This part turns the upper body of a small robot arm and carries it on a thrust bearing. Heights are from that bearing's top face.

- Thrust bearing 51105: upper washer 25 mm bore, 42 mm outside.
- Inside it, the flange of a fixed radial bearing for a 6 mm bolt ends 3.4 mm lower. It must stay untouched, so that the bolt's springs load the thrust bearing.
- Drive: endless belt, 2 mm pitch, 200 mm long, 6 mm wide, its middle at +2.1 mm. It comes from a flanged 20-tooth pulley 38.3 mm away, whose motor gives 0.2 N m running and 0.4 N m holding.
- The upper body rests at +7 mm, held by four M3 × 10 countersunk screws on a 26 mm square that reach 6 mm down. It has a 13.5 mm centre hole.
- An M6 hexagon bolt (head 10 mm across flats, 4 mm high) goes in from above.
- Tilting load 0.9 N m; 200 a year, no moulds.

Belt length, centres and the 20-tooth pulley leave one answer: 90 teeth, 57.3 mm on the pitch line. That makes 4.5:1, or 0.9 N m running. The small pulley's flanges already guide the belt, so this one has none and the belt can be lowered over it.

It is a 9 mm thick disc in PLA, printed with its axis upright so that the teeth come out true.

- Underneath, a 2 mm deep groove takes the thrust washer, centred by a 24.8 mm spigot.
- A small land round the bolt ends 0.4 mm above the radial bearing, so the bolt's springs press the pulley onto the thrust bearing.
- On top, a hexagon pocket 3 mm deep keeps the bolt's head from turning. The last millimetre of the head stands in the upper body's hole.
- Four 2.5 mm holes let the M3 screws form their own threads.

The top lies on the bed, so two bridged layers narrow the pocket to the bolt hole, which prints open and needs no drilling.

CAD program (FreeCAD, mm):

```python
"""Base pulley. z = 0 is the disc's underside, 2 mm below the thrust bearing's top face; SOCKET_TOP and the constants that end in _Z are heights above the bench."""

import math
import FreeCAD as App
import Part
from FreeCAD import Vector

NUT = {4: (7, 3.2), 6: (10, 5.2)}  # across flats, height
CLEAR = {2.3: 2.5, 3: 3.4, 4: 4.2, 6: 6.2}
PILOT = 2.5  # M3 screws form their own threads in the prints, two diameters deep
LEAD_IN = 0.4
LAYER = 0.25  # heights that fit are whole layers
RECESS = 1
LAND_D = {4: 6.8, 6: 8.2}  # raised lands, no wider than the bearings' inner rings
GAP = 0.5  # from the land to the radial bearing's flange, reckoned RECESS thick; it is 1.1, which leaves 0.4
THRUST_BORE = 25
THRUST_D = 42
THRUST_H = 11
THRUST_Z = 47.5
PITCH = 2
WHEEL_TEETH = 90
BELT_LAND = 0.254
GROOVE_DEPTH, GROOVE_MOUTH, GROOVE_FLOOR = 0.75, 1.3, 0.6
SOCKET_TOP = 54
WHEEL_Z = 56.5
TURRET_Z = 65.5
BOLT_SINK = 3  # the centre bolt's head in the pulley
FLOOR_SCREWS = 26
SIDES = (-1, 1)  # right, left
FLOOR_HOLES = [(x * FLOOR_SCREWS / 2, y * FLOOR_SCREWS / 2) for x in SIDES for y in SIDES]


def mirrored(points):
    return points + [(x, -y) for x, y in reversed(points)]


def turned(profile):
    points = [Vector(x, 0, z) for x, z in profile]
    face = Part.Face(Part.makePolygon(points + points[:1]))
    return face.revolve(Vector(0, 0, 0), Vector(0, 0, 1), 360)


def prism(outline, z, height):
    points = [Vector(x, y, z) for x, y in outline]
    return Part.Face(Part.makePolygon(points + points[:1])).extrude(Vector(0, 0, height))


def regular(sides, apothem, rotation=0):
    """Corners of a regular polygon, the first one on x before the rotation."""
    r = apothem / math.cos(math.pi / sides)
    angles = [math.radians(rotation) + i * math.tau / sides for i in range(sides)]
    return [(r * math.cos(a), r * math.sin(a)) for a in angles]


def bore(d, depth):
    """A hole with a lead-in."""
    return turned([(0, 0), (d / 2 + LEAD_IN, 0), (d / 2, -LEAD_IN), (d / 2, -depth), (0, -depth)])


def land(d, height):
    r = LAND_D[d] / 2
    return turned([(0, 0), (r + height, 0), (r, height), (0, height)])


def head_pocket(across, depth, hole, sides):
    """Pocket for a screw's head in a face that lies on the bed: two bridged layers, open in a triangle and then a hexagon, narrow it to the hole."""
    bottom = -depth - 2 * LAYER
    pocket = prism(regular(sides, across / 2), bottom, -bottom)
    for k in range(2):
        z = -depth - k * LAYER - 1
        bridge = Part.makeCylinder(across, 1, Vector(0, 0, z))
        opening = prism(regular(3, hole / 2 + 0.05, 60 * k), z - 1, 3)
        pocket = pocket.cut(bridge.cut(opening))
    return pocket


def toothed(teeth, height):
    """A GT2 pulley, with a groove on x."""
    r = teeth * PITCH / math.tau - BELT_LAND
    half = [(r - GROOVE_DEPTH, GROOVE_FLOOR / 2), (r - GROOVE_DEPTH + 0.25, GROOVE_MOUTH / 2 - 0.1), (r + 0.1, GROOVE_MOUTH / 2 + 0.05)]
    groove = prism(mirrored(half)[::-1], -1, height + 2)
    grooves = [groove.rotated(Vector(0, 0, 0), Vector(0, 0, 1), i * 360 / teeth) for i in range(teeth)]
    return Part.makeCylinder(r, height).cut(grooves)


thick, groove = TURRET_Z - WHEEL_Z, THRUST_Z + THRUST_H - WHEEL_Z
pulley = toothed(WHEEL_TEETH, thick)

# the 51105's shaft washer sits on this spigot
spigot_r, groove_r = THRUST_BORE / 2 - 0.1, THRUST_D / 2 + 0.5
pulley = pulley.cut(turned([(spigot_r - LEAD_IN, 0), (groove_r, 0), (groove_r, groove), (spigot_r, groove), (spigot_r, LEAD_IN)]))

# stops short of the fixed radial bearing, so that the bolt's springs load the thrust bearing
stop = land(6, WHEEL_Z - SOCKET_TOP - RECESS - GAP)
pulley = pulley.fuse(stop.rotated(Vector(0, 0, 0), Vector(1, 0, 0), 180)).removeSplitter()

top = Vector(0, 0, thick)
pulley = pulley.cut(head_pocket(NUT[6][0] + 0.3, BOLT_SINK, CLEAR[6], 6).translated(top))
pulley = pulley.cut(Part.makeCylinder(CLEAR[6] / 2, thick + 2, Vector(0, 0, -2)))
for x, y in FLOOR_HOLES:
    pulley = pulley.cut(bore(PILOT, thick).translated(Vector(x, y, thick)))

result = pulley.removeSplitter()
Part.show(result)
```
